A robot vacuum finds its dock by infrared beams from a board inside the dock's pedestal. A dark, glossy front must hide the board and let the beams out.

- Datum: floor, on the centre line at the pedestal's front skin; y rearward, z up (mm).
- The pedestal's skin is set back 1.6 to take this part, from z 56 to 118 and round both corners to y 35.0 at the bottom and 35.7 at the top.
- Outline to restore, as it is at z 1: a hollow front of radius 320, corners of radius 15, then bulging sides of radius 319.4, 265.8 apart at y 18. From there up, the skin leans inward by 0.6°.
- Beams pass between z 72 and 85, within 20 of the centre.
- Two charging blocks, 21 × 10 with corners of radius 3, slide through at x ±33, z 70.
- A tube 30 across passes at x 0, z 50.
- Indoors; light knocks from the robot.
- 100,000 a year.

Polycarbonate can be tinted to look black and still pass infrared, and it survives being bumped by a robot. Injection moulding gives the gloss straight from a polished mould.

The piece is one curved band, 1.55 mm thick, so it lies flush in its 1.6 mm recess with a little room for the bond. Front and both corners are a single moulding, which leaves no joint in view. It runs from z 56.1 to 117.7 and ends at y 34.7 at the bottom and 35.3 at the top, just short of the recess on every side.

The beams need no holes, because they pass through the material. The charging blocks get openings of 21.6 × 10.6 mm, or 0.3 mm of play all round. The tube's 30.1 mm opening crosses the lower edge and becomes an arch.

The walls have draft for an upward draw. A slide in front forms the three openings, and one behind forms the ends.

The part in build123d (millimetres):

```python
"""Beacon window. The brief's datum lies at (0, 180, 0) here; the axes point the same way."""

from build123d import *

SIDES = (1, -1)  # left, right
DRAFT = 0.6
Z_PORT = 50
DOCK_HALF, DOCK_FRONT, DOCK_BACK, DOCK_WAIST, R_DOCK_SIDE, R_DOCK_CORNERS = 133.5, 106, 283, 198, 320, (36, 18)
Z_PEDESTAL = 118
Z_TOWER = 123
Y_HOLLOW, R_HOLLOW, Z_GLOSS, Y_GLOSS, GLOSS = 180, 320, 56, 215, 1.6
X_CONTACT = 33
Z_CONTACT = 70
CONTACT_BLOCK = (21, 10)
DUCT_D = 30


def facing(y, x=0, z=0):
    """A plane whose normal points to -y; its axes are x and z."""
    return Plane((x, y, z), x_dir=(1, 0, 0), z_dir=(0, -1, 0))


def rect(x0, x1, y0, y1, r=0):
    with BuildSketch() as s:
        with Locations(((x0 + x1) / 2, (y0 + y1) / 2)):
            RectangleRounded(abs(x1 - x0), abs(y1 - y0), r) if r else Rectangle(abs(x1 - x0), abs(y1 - y0))
    return s.sketch


def tile(wide, high, r=0, at=(0, 0)):
    return rect(at[0] - wide / 2, at[0] + wide / 2, at[1] - high / 2, at[1] + high / 2, r)


def disc(d, at=(0, 0), bore=0):
    with BuildSketch() as s:
        with Locations(at):
            Circle(d / 2)
            if bore:
                Circle(bore / 2, mode=Mode.SUBTRACT)
    return s.sketch


def prism(sketch, z0, z1, draft=DRAFT, on=Plane.XY):
    """The sketch, true to size at z0, drawn to z1 and narrowing by the draft on its way."""
    solids = []
    for face in sketch.faces():
        solid = Solid.extrude(face.moved(Location((0, 0, z0))), (0, 0, z1 - z0))
        if draft:
            walls = [f for f in solid.faces() if abs(f.normal_at().Z) < 0.5]
            solid = solid.draft(walls, Plane((0, 0, z0), z_dir=(0, 0, z1 - z0)), draft)
        solids.append(solid.moved(Location(on)))
    return solids[0] if len(solids) == 1 else Compound(solids)


def brick(x0, x1, y0, y1, z0, z1):
    return Solid.make_box(abs(x1 - x0), abs(y1 - y0), abs(z1 - z0), Plane((min(x0, x1), min(y0, y1), min(z0, z1))))


def cut(*solids):
    add([s for solid in solids for s in solid.solids()], mode=Mode.SUBTRACT)


def join(*solids):
    add([s for solid in solids for s in solid.solids()])


def pad(sketch, z0, z1, draft=DRAFT, on=Plane.XY):
    join(prism(sketch, z0, z1, draft, on))


def pocket(sketch, z0, z1, draft=DRAFT, on=Plane.XY):
    cut(prism(sketch, z0, z1, draft, on))


def dock_outline(inset=0):
    with BuildSketch() as s:
        add(rect(-200, 200, DOCK_FRONT + inset, DOCK_BACK - inset))
        for side in SIDES:
            with Locations(Location((side * (DOCK_HALF - R_DOCK_SIDE), DOCK_WAIST), 90)):
                Circle(R_DOCK_SIDE - inset, mode=Mode.INTERSECT)
        fillet(s.vertices().group_by(Axis.Y)[0], R_DOCK_CORNERS[0] - inset)
        fillet(s.vertices().group_by(Axis.Y)[-1], R_DOCK_CORNERS[1] - inset)
    return s.sketch


def pedestal_outline(inset=0):
    with BuildSketch() as s:
        add(dock_outline(inset + 0.6) - disc(2 * (R_HOLLOW + inset), (0, Y_HOLLOW - R_HOLLOW)))
        fillet(s.vertices().group_by(Axis.Y)[0], 15 - inset)
    return s.sketch


def front_openings():
    """Sketches, seen from the front, of the holes that the contact blocks slide in, and for the emptying tube."""
    return [*(tile(CONTACT_BLOCK[0] + 0.6, CONTACT_BLOCK[1] + 0.6, 3.3, (s * X_CONTACT, Z_CONTACT)) for s in SIDES), disc(DUCT_D + 0.1, (0, Z_PORT))]


with BuildPart() as p:
    pad(pedestal_outline(), 1, Z_PEDESTAL - 0.3)
    pocket(pedestal_outline(GLOSS - 0.05), 1, Z_TOWER)
    cut(brick(-200, 200, 0, 300, 0, Z_GLOSS + 0.1), prism(rect(-200, 200, Y_GLOSS - 0.3, 300), Z_GLOSS, Z_TOWER))
    cut(*(prism(opening, 0, 16, 0, facing(Y_HOLLOW + 8)) for opening in front_openings()))

result = p.part
```
